In this bench press an upright hydraulic jack stands on a plate that hangs on two springs and moves down with it, pushing a 20 mm rod fixed underneath. The rod's square shoulder bears on the underside with up to 66 kN, and its 10 mm stud, 9 mm long, passes through on the plate's centre to locate the jack in an 11 mm recess, 3.5 mm deep, in its 98 x 106 mm sole. The springs pull up with as much as 273 N each on M6 eye bolts 85.2 mm left and right of the centre, which nuts draw down from below; the frame's straps leave 203 mm between them at the raised plate, the air is damp, and we build 4,000 presses a year.

The jack presses from above and the rod from below on the same axis, so the plate is squeezed rather than bent. The shoulder bears on the ring between 20 mm and the 10.3 mm stud hole: 66,000 N / 231 mm² = 286 MPa. S235 would be crushed there, so it is S355.

At 6 mm thick it lets the 9 mm stud stand 3 mm into the jack's sole without touching the recess's floor. The springs bend it little: at most 273 N x 85 mm / 538 mm³ = 43 MPa beside the stud hole.

It is 195 mm long, which leaves 12 mm beyond the eye bolts' centres and 4 mm to the strap at each end. The 100 mm depth carries the sole, whose front and rear edges may overhang.

The outline and all three holes are laser-cut in one go; the 6.6 mm holes let the eye bolts be drawn down freely. The corners are rounded 2 mm, and the plate is powder coated once the rod is welded in.

The model, in build123d:

```python
"""Jack plate."""

from math import atan2, sin
from build123d import *

METRIC = {6: (6.6, 10, 4, 5.2, 6.4, 12, 1.6), 10: (11, 16, 6.4, 8.4, 10.5, 20, 2), 12: (13, 18, 7.5, 10.8, 13, 24, 2.5)}
clear = {size: row[0] for size, row in METRIC.items()}
post_x = 154
upper_z = 316
corner_r = 2
header_x = 78
header_z = 744
anchor_drop = 41
strap_lean = atan2(post_x - header_x, header_z - upper_z)
anchor_x = header_x + anchor_drop * sin(strap_lean)
plate_len = 195
plate_w = 100
plate_t = 6
stud_d = 10

with BuildPart() as plate:
    with BuildSketch():
        RectangleRounded(plate_len, plate_w, corner_r)
        Circle(stud_d / 2 + 0.15, mode=Mode.SUBTRACT)
        with GridLocations(2 * anchor_x, 0, 2, 1):
            Circle(clear[6] / 2, mode=Mode.SUBTRACT)
    extrude(amount=plate_t)

result = plate.part
```
